Two 26 mm aluminium posts of a toilet support frame lean towards each other at 14° from vertical and would spread when someone leans on the handle that joins their tops. We need a level tie between them, at the height where their axes are 394 mm apart, to hold a pull of about 270 N for good in a wet room. The posts are 6061 tube, 26 × 1.6 mm, and the legs that slide in them are 22 × 1.5 mm; 40,000 ties are needed a year. Each post has a 3 mm hole in the wall that faces the tie, 7 mm below the tie's axis, to vent and drain a hollow one.

The pull is small: 270 N over the 96.6 mm² of a 22 × 1.5 tube is 2.8 MPa. The choice therefore rests on the joint and on stock. The 22 mm tube is narrower than the 26 mm post by 2 mm a side, which leaves a seat for a fillet weld all round. It is the same 6061 as the posts, so it can be welded, aged and coated with them. The welds close both its ends, but the 3 mm holes in the posts open into the bottom of its 19 mm bore: hot air gets out during welding and in the oven, and water drains into the posts.

Each end is a saddle of 26 mm diameter, cut at the post's 14° lean, so the tube meets the post without a wide gap to fill. Both are notched in one jig, which fixes the angle between them. The tube is sawn to 379 mm first. That leaves the saddle's tips blunt, about 7.5 mm from the post's axis; a full wrap would end in feather edges that burn away under the torch.

CAD program (CadQuery, mm):

```python
"""Brace. Along x, with a saddle for a splayed post at each end."""

from math import radians, sin
import cadquery as cq

TUBE_D, INNER_D = 26, 22  # posts; legs and this brace
INNER_WALL = 1.5
MOUTH_SPAN = 458
SPLAY = 14
BRACE_AT = 132
SADDLE_TIP = 7.5  # from a post's axis to the blunt tips of a saddle, under the weld
BRACE_SPAN = MOUTH_SPAN - 2 * BRACE_AT * sin(radians(SPLAY))
BRACE_LENGTH = round(BRACE_SPAN - 2 * SADDLE_TIP)

brace = (
    cq.Workplane("YZ")
    .circle(INNER_D / 2)
    .circle(INNER_D / 2 - INNER_WALL)
    .extrude(BRACE_LENGTH / 2, both=True)
)
for end in (-1, 1):
    post = (
        cq.Workplane("XY")
        .cylinder(2 * TUBE_D, TUBE_D / 2)
        .rotate((0, 0, 0), (0, 1, 0), -end * SPLAY)
        .translate((end * BRACE_SPAN / 2, 0, 0))
    )
    brace = brace.cut(post)

result = brace
```
